Heights are from the plane where the two halves of a 120 A connector stop against each other, positive toward the incoming pin.

- Job: hold a spring cage that grips the pin, and pass its current to a flat lug.
- Pin: 6 mm, front at 4 mm when home, with a 5.5 mm plastic tip reaching down to 1 mm. A side load must not crush the cage.
- Cage: 14 mm long, 7.28 mm over its corners when free, to be kept in for good. It fills −2.4 to 11.6 mm.
- Lug: top at −4.85 mm, 2.4 mm thick, with a 5 mm hole. No brazing or welding.
- Plastic body: moulded round the part up to 3 mm.
- Nose: above that, a plastic sleeve of 9.55 mm bore turns on the part. Two hooks, 8.6 mm across their tips, hold it at 5.15 to 6.85 mm.
- −40 to 125 °C; 100,000 a year.

With brazing ruled out, the socket brings its own rivet. A shank below its foot fills the lug's 5 mm hole and is headed over to 7.5 mm. The foot presses on the lug over π/4 × (9² − 5²) = 44 mm². Soft, conductive copper suits both the riveting and the current; the part is turned from bar and silvered.

- The 7.2 mm bore is slightly smaller than the free cage, which therefore springs against the wall. Its floor at −2.4 mm clears the pin's tip by 3.4 mm.
- Once the cage is in, the rim is rolled inward to 6.2 mm. That locks the cage in, and it stops the pin after 0.1 mm of sideways movement.
- The outside is 9.3 mm, which leaves the nose free to turn. A groove of 8.5 mm from 5 to 7 mm takes its hooks. There the wall is 0.65 mm and the section 16 mm², for only 2 mm of length.

The part in build123d (millimetres):

```python
"""Socket. Its rim is rolled in over the cage, and its shank is upset in the lug's hole and riveted over."""

from build123d import *

CABLE_Z = 9.5
WELL_FLOOR = 12
SPIGOT_H = 3
BARREL_D = 9.5
BARREL_BORE = 7.1
PAD_T = BARREL_D - BARREL_BORE
PAD_TOP = CABLE_Z - BARREL_D / 2 + PAD_T
SOCKET_D, SOCKET_NECK_D, SOCKET_BORE, SOCKET_FLOOR, SOCKET_L = 9.3, 9, 7.2, -2.4, 11.8
SOCKET_BASE = PAD_TOP - WELL_FLOOR
RIVET_D, RIVET_HEAD_D, RIVET_HEAD_H = 5, 7.5, 1.2  # the plastic body grips the lug and the part's knurled base (drawn plain, without its knurl), and so keeps loads off the rivet
SHANK_D = RIVET_D - 0.1  # before riveting
SHANK_END = SOCKET_BASE - PAD_T - RIVET_HEAD_H * (RIVET_HEAD_D / SHANK_D) ** 2
RIM_T, RIM_H, RIM_IN, RIM_CONE = 0.5, 0.8, 0.5, 1.8  # the rolled rim guides the pin, so that a side load doesn't crush the fingers
SNAP_D = 8.5
SNAP_FROM = 5
SNAP_W = 2


def turned(*points, about=Plane.XY, mode=Mode.ADD):
    """Revolves an outline of (radius, height) points about a plane's normal."""
    with BuildSketch(about.location * Plane.XZ.location) as outline:
        Polygon(*points, align=None)
    return revolve(outline.sketch, Axis(about.origin, about.z_dir), mode=mode)


blank = False

r, neck, bore, snap_top, under = SOCKET_D / 2, SOCKET_NECK_D / 2, SOCKET_BORE / 2, SNAP_FROM + SNAP_W, SOCKET_BASE - PAD_T
rim_in = 0 if blank else RIM_IN
shank = [(0, SHANK_END), (SHANK_D / 2 - 0.3, SHANK_END), (SHANK_D / 2, SHANK_END + 0.3), (SHANK_D / 2, SOCKET_BASE)]
rivet = [(0, under - RIVET_HEAD_H), (RIVET_HEAD_D / 2 - 0.3, under - RIVET_HEAD_H), (RIVET_HEAD_D / 2, under - 0.3), (RIVET_HEAD_D / 2, under),
         (RIVET_D / 2, under), (RIVET_D / 2, SOCKET_BASE)]
with BuildPart() as part:
    turned(*(shank if blank else rivet), (neck, SOCKET_BASE), (neck, SPIGOT_H), (r, SPIGOT_H), (r, SNAP_FROM), (SNAP_D / 2, SNAP_FROM),
           (SNAP_D / 2, snap_top), (r, snap_top), (r, SOCKET_L - RIM_CONE), (bore + RIM_T, SOCKET_L), (bore + RIM_T - rim_in, SOCKET_L + RIM_H),
           (bore - rim_in, SOCKET_L + RIM_H), (bore, SOCKET_L), (bore, SOCKET_FLOOR), (0, SOCKET_FLOOR))

result = part.part
```
